Once the pivot nut of a pair of pruning shears is set, something must keep it from turning, yet let the user free it without taking the joint apart. The nut has 22 teeth between 9 and 10.8 mm in radius on a rim 2 mm thick, and stands on a flat plate. On the same plate, 20 mm from the nut's axis, a screw with a 5.46 mm shank and a 9 mm head clamps this part down. When the two parts mesh, one tooth of the nut points straight at the screw. Vibration, sap and rain are normal. Output is 50,000 a year.

I make the lock slide, so that loosening one screw is enough. It is a flat piece of C45, 1.5 mm thick, stamped, hardened and blackened.

Four teeth enter the nut's gaps, which shares the load and keeps the piece square to the nut. They reach in to a radius of 9.25 mm, 0.25 mm short of the nut's roots.

The slot for the screw is 5.7 mm wide. It lets the segment move back 1.8 mm, which takes the tips of the outer two teeth to 10.9 mm, just clear of the nut's 10.8 mm, and the inner two a little further. It also allows 0.2 mm inward, to take up tolerance when meshing.

The far end is a round lobe of 4.8 mm radius, enough to carry the 9 mm screw head. It leaves at least 1.7 mm of metal round the slot, more than the strip's thickness, so the piercing punch does not tear it.

The part in CadQuery (millimetres):

```python
"""Locking segment."""

import math
import cadquery as cq


def polar(radius, angle, centre=(0, 0)):
    return centre[0] + radius * math.cos(math.radians(angle)), centre[1] + radius * math.sin(math.radians(angle))


segment_reach = 20
nut_teeth = 22
nut_tip_r = 10.8
nut_root_r = 9
tooth_pitch = 360 / nut_teeth
segment_t, segment_r, segment_fan, segment_gap = 1.5, 4.8, 14.4, 0.25
segment_slot_w, segment_travel = 5.7, (-1.8, 0.2)  # its slot lets it slide clear of the nut


def segment_body():
    """Along x from the pivot: a fan whose four teeth stand in the nut's gaps."""
    tip, root = nut_root_r + segment_gap, nut_tip_r + segment_gap
    teeth = [polar(r, (k + part) * tooth_pitch) for k in (1.5, 0.5, -0.5, -1.5) for r, part in ((root, 0.34), (tip, 0.13), (tip, -0.13), (root, -0.34))]
    corners = [polar(segment_fan, 1.75 * tooth_pitch), *teeth, polar(segment_fan, -1.75 * tooth_pitch)]
    centre = (segment_reach, 0)
    return (
        cq.Workplane("XY")
        .moveTo(*polar(segment_r, -75, centre))
        .threePointArc((segment_reach + segment_r, 0), polar(segment_r, 75, centre))
        .polyline(corners, includeCurrent=True)
        .close()
        .extrude(segment_t)
        # the fan's two outer corners
        .edges("|Z")
        .edges(">Y or <Y")
        .fillet(1.5)
        # the teeth, tips and roots
        .edges("|Z")
        .filter(lambda e: math.hypot(e.Center().x, e.Center().y) < root + 0.5)
        .fillet(0.3)
    )


def segment_slot():
    return (
        cq.Workplane("XY")
        .center(segment_reach + sum(segment_travel) / 2, 0)
        .slot2D(segment_travel[1] - segment_travel[0] + segment_slot_w, segment_slot_w)
        .extrude(segment_t)
    )


result = segment_body().cut(segment_slot())
```
